When a robot's vertical shaft is driven too far down, something has to catch it. That is this part, 200 a year.

The shaft is 25 mm across and slides and turns in a ball spline. Measure up from the top of the spline's flange: 80 mm across and 7 mm thick, held by six M5 screws on a 70 mm circle, whose threads are in the frame below it. Above the flange the spline's fixed ring, 51 mm across, stands 34 mm high, and its turning nut, 44 mm across, reaches 44 mm. Neither may be touched. A collar on the shaft carries a rubber bumper, 42 mm outside and 25.6 inside, and must land at 104 mm. A plastic hood surrounds the place with a 62 mm hole.

The lift can push down with 900 N plus 238 N of weight if the balancing air is lost. At full loaded speed the shaft arrives with 19 J.

The catch has to stand over the spline and reach 104 mm up, so it is a bell: flange, tube and a closed top with a hole. Everything is round about one axis, which makes it a plain turned part in 6061.

The 80 mm flange is 5 mm thick and shares the spline's own six screws, so no further threads are needed. The tube is 52 mm inside, 0.5 mm clear of the fixed ring all round, and 58 mm outside, which leaves 2 mm to the hood. Its 3 mm wall has 518 mm² of section, so a push of 1,138 N gives only 2.2 MPa.

The top is 5 mm thick with a 27 mm hole, 1 mm clear of the shaft. Most of the bumper's ring, from 28 to 42 mm, lands on flat metal. The static push is easy for it. The 19 J blow depends on how far the rubber gives, and needs a test before I trust the top's thickness.

The part in CadQuery (millimetres):

```python
"""Stop bell."""

import cadquery as cq

CLEAR = {3: 3.4, 4: 4.5, 5: 5.5, 6: 6.6, 8: 9, 12: 14}
LEAD_IN = 0.5

PAD = 534
LIFT_DOWN = 222
SPLINE_FLANGE = (80, 7)
SPLINE_SCREWS = (70, 6, 30)  # pitch circle, count, start angle
QUILL_HOLE = 27
BELL_OD, BELL_BORE, BELL_WALL = 58, 52, 5
COLLAR_Z = (870, 905)
BUMPER = (42, 3, 25.6)
BELL_TOP = COLLAR_Z[0] - BUMPER[1] - LIFT_DOWN

BELL_HEIGHT = BELL_TOP - PAD - SPLINE_FLANGE[1]

# Half section, given as (radius, z), with a lead-in on each free edge
flange_r, bell_r = SPLINE_FLANGE[0] / 2, BELL_OD / 2
bore_r, quill_r = BELL_BORE / 2, QUILL_HOLE / 2
outside = [
    (flange_r - LEAD_IN, 0),
    (flange_r, LEAD_IN),
    (flange_r, BELL_WALL - LEAD_IN),
    (flange_r - LEAD_IN, BELL_WALL),
    (bell_r, BELL_WALL),
    (bell_r, BELL_HEIGHT - LEAD_IN),
    (bell_r - LEAD_IN, BELL_HEIGHT),
]
inside = [
    (bore_r + LEAD_IN, 0),
    (bore_r, LEAD_IN),
    (bore_r, BELL_HEIGHT - BELL_WALL),
    (quill_r, BELL_HEIGHT - BELL_WALL),
    (quill_r, BELL_HEIGHT - LEAD_IN),
    (quill_r + LEAD_IN, BELL_HEIGHT),
]

bell = (
    cq.Workplane("XZ")
    .polyline(outside + inside[::-1])
    .close()
    .revolve(360, (0, 0, 0), (0, 1, 0))
)

pcd, count, start = SPLINE_SCREWS
screws = (
    cq.Workplane("XY")
    .polarArray(pcd / 2, start, 360, count)
    .circle(CLEAR[5] / 2)
    .extrude(BELL_WALL)
)

result = bell.cut(screws)
```
